This housing piece joins a square drive box to a smaller motor, and the encoder sits inside it. IP66.

Zero is the joint with the drive; plus is forward, X across, Y up.

**Drive, at 0:** 79.5 square outside, sides leaning in to 75 at top and bottom. Its bore is 71 wide, from Y −35.5 to +32, with corners cut at 45°, 43.1 from the axis. Silicone fills it up to −1.5. Seal line 37.4 from the axis, 45 at the cut corners. M3 screws at (±33.5, ±35.5) come 4.9 past zero. It must not go on upside down.

**Motor, at +42.5:** 69.5 square, corners notched from 21.3 outward, two grooves 10 wide and 4.5 deep along each side at Y ±9.5, bore 58, a 2.5 pin at (−32, 0) standing out 4. M3 × 115 screws at (±31, ±17.9), heads to the rear, engage 5.5 in a flange at +141.5.

**Encoder:** 35 across, +28.5 to +48, with 6 mm feet at (±21.5, 0) on a wall at +49.5. It comes out rearward with the motor still clamped. Motor leads pass in a rubber grommet 4 wide, at radius 22.5, −120° to −75°.

3,000 a year.

The outline has to change from a leaning-sided square to a notched one within 42.5 mm. A die casting does that at no extra cost per piece, so it is A380, machined at the joints, spigot and holes. The motor's notches and grooves run on into the taper and fade out.

A spigot of 57.96 × 6.8 with an O-ring centres the motor. Its end wall has a 38 mm bore, an 8 mm slot for the encoder's feet and a window for the leads, so the encoder draws out to the rear.

The M3 × 115 screws put their heads at +32, in wells that open into the drive's chamber, clear of the encoder. Water could still follow their holes, so each shank gets a 3 × 1 O-ring in a 4.6 mm gland at the motor joint.

Four corner ribs reach 1 into the drive's bore and centre it. A fifth stands at the floor; upside down it would meet solid wall, because the bore is lower at the top, and hold the joint 1 mm open there, in plain sight. Look before tightening: the two screws beside it pull about 4 kN, which would crush its 5 mm² end. All five stop 0.5 short of the drive's silicone, which stands up to −1.5; at 2.5 long they would run 1 mm into it.

The part in build123d (millimetres):

```python
"""Transition."""

import functools
import math
from build123d import *

TRANSITION_AT = 98.5
BODY_AT = 141
DRAFT = 1.5  # die castings, outside
CORE_DRAFT = 3.2  # die castings, inside
STOCK = 0.5  # on cast faces that are machined
LEAD = 0.5  # lead-in chamfers
CLEAR_M3 = 3.4
LONG_TAP_RUN = 1.5  # thread beyond the tips of the drive housing's long corner screws
DRILL_RUN = {2.5: 0.8, 3: 1, 4: 2}  # drilled hole beyond a thread
CORE = {2.5: 2.05, 3: 2.5, 4: 3.3, 6: 5.25}  # tap drills
CORD_GROOVE_W = 2
CORD_GROOVE_DEEP = 1.15
BOX = 79.5
BOX_TOP_W = 75
BOX_CREASE = 24  # the side walls lean in above and below this
ROOM = 35.5  # half width of the shell's bore
ROOM_TOP = 32
ROOM_CORNER = 61  # across plus up, on the bore's corner flats
ROOM_R = 2
CORNER_SCREWS = [(x, y) for x in (-33.5, 33.5) for y in (-35.5, 35.5)]
CORNER_SCREW_L = 100
CORNER_SEAT = 3.4
CORNER_THREAD = CORNER_SEAT + CORNER_SCREW_L - TRANSITION_AT + LONG_TAP_RUN
LIP_H = 1  # how far the ribs enter the drive's shell, whose silicone begins at 1.5
LIP_PLAY = 0.2
BODY = 69.5
NOTCH = 21.3  # leaves room for the 10 wide washer of an M5 mounting bolt
NOTCH_R = 5
GROOVE_AT = 9.5
GROOVE_W = 10
GROOVE_DEEP = 4.5
GROOVE_R = 3.5
TIE_SCREWS = [(x, y) for x in (-31, 31) for y in (-17.9, 17.9)]
SPIGOT_D = 58
SPIGOT_PLAY = 0.04
SPIGOT_L = 6.8
SPIGOT_GROOVE = 1.5  # from the joint face to the O-ring groove
PIN_D = 2.5  # spring pins ISO 8752
DOWEL_AT = (-32, 0)  # one clocks each of the body's joints
DOWEL_L = 8
DOWEL_HOLE = (PIN_D + 0.1, DOWEL_L / 2 + 0.5)  # in flange and transition: diameter, depth
TRANSITION_L = BODY_AT - TRANSITION_AT
TAPER_FROM = 11.5
TAPER_TO = 39.5
NOTCH_ENDS = 12
GROOVE_ENDS = 19.5
STEP = 22  # between the drive's chamber and the encoder's
TIE_SEAT = 32
TIE_SPOT = 5.8  # spot face under the head
TIE_GLAND = (4.6, 1.3)  # diameter, depth
CHAMBER_FLOOR = 39
PLATE_FROM, PLATE_TO = 43.5, 47  # the spigot's end wall
ENCODER_BORE = 38
RIM_BORE = 52
LEAD_R = 22.5  # where the phase leads run
LEAD_WINDOW = 4
LEAD_PLAY = 0.4  # round the grommet's nose in the transition
PHASE_ANGLES = (-105, -90, -75)
SENSOR_LEAD = (1.2, -120)  # diameter, and its angle in the grommet
TETHER_R = 21.5
TETHER_FOOT = 6
TETHER_SLOT = 8  # lets the feet and a driver pass the transition's end wall


def polar(r, angle):
    return r * math.cos(math.radians(angle)), r * math.sin(math.radians(angle))


def lean(height, angle=DRAFT):
    return height * math.tan(math.radians(angle))


PHASE_PADS = [polar(LEAD_R, a) for a in PHASE_ANGLES]
SENSOR_WAY = polar(LEAD_R, SENSOR_LEAD[1])


def outline(points, radius=0):
    """A polygon. A point's third number rounds that corner; radius rounds them all."""
    with BuildSketch() as sketch:
        Polygon(*[p[:2] for p in points], align=None)
        for x, y, r in (p for p in points if len(p) == 3):
            fillet(sketch.vertices().sort_by_distance((x, y))[0], r)
        if radius:
            fillet(sketch.vertices(), radius)
    return sketch.sketch


def four_ways(quarter):
    """The corners of a doubly symmetric outline, from those of its first quarter."""
    half = [*quarter, *[(-x, y) for x, y in reversed(quarter)]]
    return [*half, *[(-x, -y) for x, y in half]]


def box_corners(grow=0):
    return four_ways([(BOX / 2 + grow, BOX_CREASE), (BOX_TOP_W / 2 + grow, BOX / 2 + grow)])


def octagon(side, top, corner):
    half = [(side, corner - side), (corner - top, top), (top - corner, top), (-side, corner - side)]
    return [*half, (-side, side - corner), (side - corner, -side), (corner - side, -side), (side, side - corner)]


def room_corners(inset=0):
    return octagon(ROOM - inset, ROOM_TOP - inset, ROOM_CORNER - inset * math.sqrt(2))


def spin(points, mode=Mode.ADD):
    """Revolves a profile of (radius, height) about Z, in the piece being built."""
    revolve(Plane.XZ * outline(points), Axis.Z, mode=mode)


def ring(bore, outside, z0, z1, mode=Mode.ADD):
    spin([(bore / 2, z0), (outside / 2, z0), (outside / 2, z1), (bore / 2, z1)], mode)


def tapped(planes, d, depth):
    """Blind tapped holes against each plane's normal: the thread, the drilled run and the drill's point."""
    r, end = CORE[d] / 2, depth + DRILL_RUN[d]
    with BuildPart(mode=Mode.PRIVATE) as hole:
        spin([(0, 0), (0, -end - 0.6 * r), (r, -end), (r, -depth), (d / 2, -depth), (d / 2, 0)])
    add([plane * hole.part for plane in planes], mode=Mode.SUBTRACT)


def blind(planes, d, depth):
    """Plain drilled holes against each plane's normal, with the drill's point."""
    with BuildPart(mode=Mode.PRIVATE) as hole:
        spin([(0, 0), (0, -depth - 0.3 * d), (d / 2, -depth), (d / 2, 0)])
    add([plane * hole.part for plane in planes], mode=Mode.SUBTRACT)


def facing(points, z, way=1):
    return [Plane((x, y, z), z_dir=(0, 0, way)) for x, y in points]


def spigot_groove(z, way):
    """The O-ring groove of a motor spigot that stands on height z."""
    a, b = sorted((z + way * SPIGOT_GROOVE, z + way * (SPIGOT_GROOVE + CORD_GROOVE_W)))
    ring(SPIGOT_D - 2 * CORD_GROOVE_DEEP, SPIGOT_D + 2, a, b, Mode.SUBTRACT)


def notch_section(x=NOTCH, y=NOTCH, radius=NOTCH_R):
    with BuildSketch() as sketch:
        with Locations((x, y)):
            RectangleRounded(40, 40, radius, align=Align.MIN)
    return sketch.sketch


def groove_section(floor=BODY / 2 - GROOVE_DEEP, width=GROOVE_W, radius=GROOVE_R):
    with BuildSketch() as sketch:
        with Locations((floor, GROOVE_AT)):
            RectangleRounded(20, width, radius, align=(Align.MIN, Align.CENTER))
    return sketch.sketch


def in_each_quarter(shape):
    other = shape.mirror(Plane.YZ)
    return [shape, other, shape.mirror(Plane.XZ), other.mirror(Plane.XZ)]


def spigot_profile(z, way):
    """A turned motor spigot that stands on height z: its lead-in and its side."""
    r = (SPIGOT_D - SPIGOT_PLAY) / 2
    return [(r - LEAD, z + way * SPIGOT_L), (r, z + way * (SPIGOT_L - 2 * LEAD)), (r, z)]


def lead_window(wide=LEAD_WINDOW):
    """The curved slot that the three phase leads and the winding sensor's lead pass."""
    with BuildSketch() as sketch:
        SlotArc(Edge.make_three_point_arc(SENSOR_WAY, *PHASE_PADS[1:]), wide)
    return sketch.sketch


def taper_section(z):
    """The transition's outline at a height in its taper, before notches and grooves."""
    t = (z - TAPER_FROM) / (TAPER_TO - TAPER_FROM)
    f = 0.5 * t + 0.5 * t * t * (3 - 2 * t)
    small = BODY / 2 + lean(TRANSITION_L - TAPER_TO)
    ends = four_ways([(small, NOTCH), (small - 0.1, small)])
    corners = [(a + (c - a) * f, b + (d - b) * f) for (a, b), (c, d) in zip(box_corners(-lean(TAPER_FROM)), ends)]
    return Pos(0, 0, z) * outline(corners)


def run_out(section, end):
    """A notch or groove of the motor body, carried on through the transition until it fades at height end."""
    with BuildPart() as cutter:
        loft([Pos(0, 0, TAPER_TO + (end - TAPER_TO) * k / 6) * section(k / 6, 0) for k in range(7)])
        loft([Pos(0, 0, TAPER_TO) * section(0, 0), Pos(0, 0, TRANSITION_L + 2) * section(0, 1)])
    return in_each_quarter(cutter.part)


def fading_notch(t, front):
    start = NOTCH + lean(TRANSITION_L + 1 - TAPER_TO) * (1 - front)
    return notch_section(start + 1.5 * t + 11.5 * t ** 3, start + 10.5 * t + 4.5 * t ** 4, NOTCH_R + 5 * t)


def fading_groove(t, front):
    f, slack = 0.5 * t + 0.5 * t ** 3, lean(TRANSITION_L + 1 - TAPER_TO, 2) * (1 - front)
    return groove_section(BODY / 2 - GROOVE_DEEP + slack + 8.2 * f, GROOVE_W - 2 * slack - 1.5 * t, GROOVE_R)


@functools.cache
def transition_casting():
    front, tip, cut = TRANSITION_L + STOCK, TRANSITION_L + SPIGOT_L + STOCK, Mode.SUBTRACT
    notches, grooves = run_out(fading_notch, NOTCH_ENDS), run_out(fading_groove, GROOVE_ENDS)
    rear_room = [(-1, [(35.7, 26.3), (31.1, 31.1), (26.3, 35.7)]), (TAPER_FROM, [(35.1, 25.9), (30.6, 30.6), (25.9, 35.1)]),
                 (STEP, [(34.3, 24), (24, 25), (20.5, 33.6)])]
    front_room = [(STEP - 1, [(28, 13), (27.8, 22.3), (18.6, 24), (17.9, 32.6)]), (CHAMBER_FLOOR, [(27, 12), (26.6, 18), (17.8, 20), (17, 31)])]
    with BuildPart() as casting:
        loft([Pos(0, 0, -STOCK) * outline(box_corners()), taper_section(TAPER_FROM)])
        loft([taper_section(TAPER_FROM + (TAPER_TO - TAPER_FROM) * k / 6) for k in range(7)])
        loft([taper_section(TAPER_TO), Pos(0, 0, front) * outline(four_ways([(BODY / 2, NOTCH), (BODY / 2 - 0.1, BODY / 2)]))])
        add(notches + grooves, mode=cut)
        spin([(0, TAPER_TO), (30.5, TAPER_TO), (30.5, front), (29.7, front, 0.5), (29.4, tip), (RIM_BORE / 2 + 0.2, tip), (RIM_BORE / 2, PLATE_TO, 0.8), (0, PLATE_TO)])
        for rows in (rear_room, front_room):
            loft([Pos(0, 0, z) * outline(four_ways(quarter), 1.5) for z, quarter in rows], ruled=True, mode=cut)
        with BuildSketch(Plane.XY.offset(-LIP_H)):  # a rib in each corner, whose end enters the shell
            with PolarLocations(ROOM_CORNER / math.sqrt(2) - 0.5, 4, 45):
                RectangleRounded(4, 2.2, 0.6)
        extrude(amount=LIP_H + STEP - 4, taper=-DRAFT)
        with BuildSketch(Plane.XY.offset(-LIP_H)):  # and one on the floor, which meets the shell's thick top wall if the drive is upside down
            with Locations((0, 1.1 - ROOM)):
                RectangleRounded(2.2, 2.8, 0.6)
        extrude(amount=LIP_H + STEP + 4.5, taper=-DRAFT)
        with BuildSketch(Plane.XY.offset(TIE_SEAT - STOCK)):  # wells of the tie screws
            with Locations(*[(x - math.copysign(2, x), y) for x, y in TIE_SCREWS]):
                SlotCenterToCenter(4, TIE_SPOT + 0.2)
        extrude(amount=STEP - 2 - TIE_SEAT + STOCK, taper=-2, mode=cut)
        spin([(0, CHAMBER_FLOOR - 1), (25.6, CHAMBER_FLOOR - 1), (25.2, PLATE_FROM, 0.5), (ENCODER_BORE / 2, PLATE_FROM),
              (ENCODER_BORE / 2 + 0.3, tip), (0, tip)], cut)
        extrude(Pos(0, 0, PLATE_FROM) * lead_window(LEAD_WINDOW + 2 * LEAD_PLAY), PLATE_TO - PLATE_FROM + 1, dir=(0, 0, 1), taper=-CORE_DRAFT, mode=cut)
        with BuildSketch(Plane.XY.offset(PLATE_FROM)):
            with PolarLocations(ENCODER_BORE / 2, 1, (SENSOR_LEAD[1] + PHASE_ANGLES[-1]) / 2):  # open to the bore, so that the leads are laid in from the side
                Rectangle(6, 17)
            SlotOverall(2 * (TETHER_R + LEAD_PLAY) + TETHER_FOOT, TETHER_SLOT)
        extrude(amount=PLATE_TO - PLATE_FROM + 1, taper=-CORE_DRAFT, mode=cut)
    return casting.part


def seal_face(z, way):
    """Mills the face that seals on the shell, and with it the outside of the pilot that enters the shell."""
    land = outline(box_corners(2)) - outline(room_corners(LIP_PLAY), ROOM_R)
    extrude(Pos(0, 0, z) * land, 5, dir=(0, 0, way), mode=Mode.SUBTRACT)


casting, cut = transition_casting(), Mode.SUBTRACT
with BuildPart() as transition:
    add(casting)
    spin([(20, TRANSITION_L + SPIGOT_L), *spigot_profile(TRANSITION_L, 1), (60, TRANSITION_L), (60, 60), (20, 60)], cut)
    spigot_groove(TRANSITION_L, 1)
    seal_face(0, -1)
    for d, z in ((CLEAR_M3, TIE_SEAT), (TIE_GLAND[0], TRANSITION_L - TIE_GLAND[1])):
        with Locations(*[(x, y, z) for x, y in TIE_SCREWS]):
            Cylinder(d / 2, TRANSITION_L, align=(Align.CENTER, Align.CENTER, Align.MIN), mode=cut)
    with Locations(*[(x, y, TIE_SEAT) for x, y in TIE_SCREWS]):
        Cylinder(TIE_SPOT / 2, 2 * STOCK, align=(Align.CENTER, Align.CENTER, Align.MAX), mode=cut)
    tapped(facing(CORNER_SCREWS, 0, -1), 3, CORNER_THREAD)
    blind(facing([DOWEL_AT], TRANSITION_L), *DOWEL_HOLE)

result = transition.part
```
